The core ties together the lower ends of a small drone's four arms and carries its power boards. Take the middle of the electronics box's underside as datum, z up. The arms end in flat undersides at z = -81.5, each with an M3 thread: one at x 26.5, y -39.2, the others at 90° steps round the centre. Their inner ends start 33 mm from the centre. The battery holder's tongue has its M3 thread at x -38, y 0, on the same level. At full thrust each arm pulls outward with 26 N. A distribution board with M3 holes on 30.5 mm square faces front, centred at z = -57; three regulators up to 30 mm wide and 45 mm long and a 24 × 39 mm cell monitor are taped to the other sides. Leads must cross from the board to every side. The box must rest on the arms alone. Two are needed a year.

Five threads on one level call for a flat plate under them, and the boards call for upright faces above it. Both are one PETG print, standing on the plate.

The plate is 3 mm thick, with 13 mm wide lobes out to the screws. At a 3.4 mm hole, 26 N over 9.6 × 3 mm is 0.9 MPa, so the joint is lightly loaded.

The column is 44 mm square with 1.6 mm walls, wide enough for the largest regulator. It stops 0.6 mm below the box, so the box can't rock on it. On the front, two ribs 8 mm wide stand 3.5 mm proud. They give the distribution board's inserts a depth of 6.5 mm, which the thin wall lacks.

Each wall has a window for the leads. It is a diamond, 24 mm from corner to corner, because its 45° edges print without support.

The model, in FreeCAD:

```python
"""Core. Belly plate that ties the four trusses together, with a column for the power boards."""

import FreeCAD as App
import Part
from FreeCAD import Vector

STATIONS = range(4)
HINGE_R = 125  # centre of the body to the fold axis
M3_CLEAR = 3.4
INSERT_HOLE_L = 6.5
M3_INSERT_D = 4
BEAM_W = 30
BEAM_H = 25
TRUSS_T = 12
TRUSS_ROOT = -83
TRUSS_LOW = -69
INNER_WINDOW = (-74, -35, -62)
TRUSS_Y = (TRUSS_T - BEAM_W) / 2
POST_X = (TRUSS_ROOT + INNER_WINDOW[0]) / 2
BODY_TURN = 45
BOX_ROUND = 4
CORE_W, CORE_WALL, CORE_GAP, BELLY_W, BELLY_T, LOBE_D = 44, 1.6, 0.6, 62, 3, 13
CORE_RIB_W, CORE_RIB_OUT, CORE_RIB_IN, CORE_WINDOW_D = 8, 3.5, 3, 16
BELLY_Z = TRUSS_LOW - BEAM_H / 2
TONGUE_X = -38
PDB_HOLES = 30.5
PDB_Z = -57


def grid(dx, dy, x=0.0, y=0.0):
    return [(x + i * dx / 2, y + j * dy / 2) for i in (-1, 1) for j in (-1, 1)]


def in_body(k, r, across):
    """A place on arm k, r from the centre, in the body's x and y."""
    return App.Rotation(Vector(0, 0, 1), 90 * k - BODY_TURN).multVec(Vector(r, across, 0))


def rounded_box(w, d, h, r, z, x=0.0, y=0.0):
    """A box with round upright edges, centred on x and y, standing on z."""
    box = Part.makeBox(w, d, h, Vector(x - w / 2, y - d / 2, z))
    return box.makeFillet(r, [e for e in box.Edges if e.BoundBox.ZLength > h / 2])


def lobe(spot):
    """A tongue of the belly plate from the centre to a round end about spot."""
    along = Vector(spot).normalize() * (LOBE_D / 2)
    side = Vector(-along.y, along.x, 0)
    wire = Part.Wire([
        Part.LineSegment(-side, spot - side).toShape(),
        Part.Arc(spot - side, spot + along, spot + side).toShape(),
        Part.LineSegment(spot + side, side).toShape(),
        Part.LineSegment(side, -side).toShape(),
    ])
    wire.translate(Vector(0, 0, BELLY_Z - BELLY_T))
    return Part.Face(wire).extrude(Vector(0, 0, BELLY_T))


PDB_SEATS = [Vector(x, -CORE_W / 2 - CORE_RIB_OUT, PDB_Z + z) for x, z in grid(PDB_HOLES, PDB_HOLES)]
BELLY_SPOTS = [in_body(k, HINGE_R + POST_X, TRUSS_Y) for k in STATIONS]

height = -BELLY_Z - CORE_GAP
low = BELLY_Z - BELLY_T
spots = [*BELLY_SPOTS, Vector(TONGUE_X, 0, 0)]
belly = rounded_box(BELLY_W, BELLY_W, BELLY_T, BOX_ROUND, low)
belly = belly.multiFuse([lobe(p) for p in spots]).removeSplitter()
for p in spots:
    belly = belly.cut(Part.makeCylinder(M3_CLEAR / 2, BELLY_T + 2, p + Vector(0, 0, low - 1)))
opening = CORE_W - 2 * CORE_RIB_W
belly = belly.cut(rounded_box(opening, opening, BELLY_T + 2, BOX_ROUND, low - 1))

inside = CORE_W - 2 * CORE_WALL
column = rounded_box(CORE_W, CORE_W, height, BOX_ROUND, BELLY_Z)
column = column.cut(rounded_box(inside, inside, height + 2, BOX_ROUND - CORE_WALL, BELLY_Z - 1))

# Two ribs take the distribution board, M3 on 30.5 square
rib_h = PDB_Z + PDB_HOLES / 2 + CORE_RIB_W / 2 - BELLY_Z
rib_y = -CORE_W / 2 + (CORE_RIB_IN - CORE_RIB_OUT) / 2
ribs = [
    rounded_box(CORE_RIB_W, CORE_RIB_IN + CORE_RIB_OUT, rib_h, 1, BELLY_Z, s * PDB_HOLES / 2, rib_y)
    for s in (-1, 1)
]
core = belly.multiFuse([column, *ribs]).removeSplitter()
for p in PDB_SEATS:
    core = core.cut(Part.makeCylinder(M3_INSERT_D / 2, INSERT_HOLE_L + 1, p, Vector(0, 1, 0)))

# A diamond window in each wall lets cables cross the column
r = CORE_WINDOW_D * 0.75
diamond = Part.makePolygon([
    Vector(x, -CORE_W, -CORE_WINDOW_D + z) for x, z in ((r, 0), (0, r), (-r, 0), (0, -r), (r, 0))
])
window = Part.Face(diamond).extrude(Vector(0, 2 * CORE_W, 0))
for turn in (0, 90):
    core = core.cut(window.rotated(Vector(0, 0, 0), Vector(0, 0, 1), turn))

result = core.removeSplitter()
Part.show(result)
```
